Where an upright and a horizontal rail of a robot's pedestal butt together, the joint must be held from one face. Both members are 80 mm wide with slots for M8 nuts. Measured from the joint line, one member's slots run parallel to it at 20 and 60 mm on one side; the other's run square to it on the other, 20 mm either side of the centreline. Nothing may stand out past the members' 80 mm width. A push on the robot pulls at the joint with about 680 N and racks it with about 32 N m. Ten joints per robot make twenty pieces a year.

The joint needs screws well spread on both sides of the line, since racking is the harder load. I place eight 9 mm holes in two columns at ±20 mm and four rows at ±20 and ±60 mm. Every hole then meets a slot on either member, and the plate fits either way round.

On one side the four screws sit 28 mm from the middle of their group, so 32 N m puts 32 / (4 × 0.028) = 285 N on each. The pull adds 680 / 4 = 170 N, and where the two add up worst a screw carries about 420 N, which friction holds easily.

The outline is 78 × 158 mm, 1 mm inside the members' edges, with 3 mm corners. In 5 mm sheet, racking stresses the section through two holes to about 8 MPa. The pull is harder on the sheet: it runs up the middle of the upright, which is 80 mm deep, so 42.5 mm from the plate's own middle, and at worst bends the plate with 680 × 0.0425 = 29 N m. Through two holes that makes 29,000 / (60 × 5² / 6) = 116 MPa, and 5052-H32 yields at about 190 MPa. The piece is flat, so 5052 cut by laser needs no further work.

The part in FreeCAD (millimetres):

```python
"""Joining plate."""

import FreeCAD as App
import Part
from FreeCAD import Vector

CLEAR = {2: 2.4, 2.5: 2.9, 3: 3.4, 4: 4.5, 5: 5.5, 6: 6.6, 8: 9, 10: 11}


def grid(xs, ys):
    return [(x, y) for x in xs for y in ys]


def both(v):
    return (-v, v)


PLATE_THICK = 5


def drilled(shape, places, d, depth):
    return shape.cut([Part.makeCylinder(d / 2, depth, Vector(x, y, 0)) for x, y in places])


JOINING_SCREWS = grid(both(20), (-60, -20, 20, 60))
screws = JOINING_SCREWS
thick = PLATE_THICK

p = Part.makeBox(2 * 39, 2 * 79, thick, Vector(-39, -79, 0))
p = p.makeFillet(3, [e for e in p.Edges if e.BoundBox.ZLength > thick / 2])
p = drilled(p, screws, CLEAR[8], thick)

result = p
Part.show(result)
```
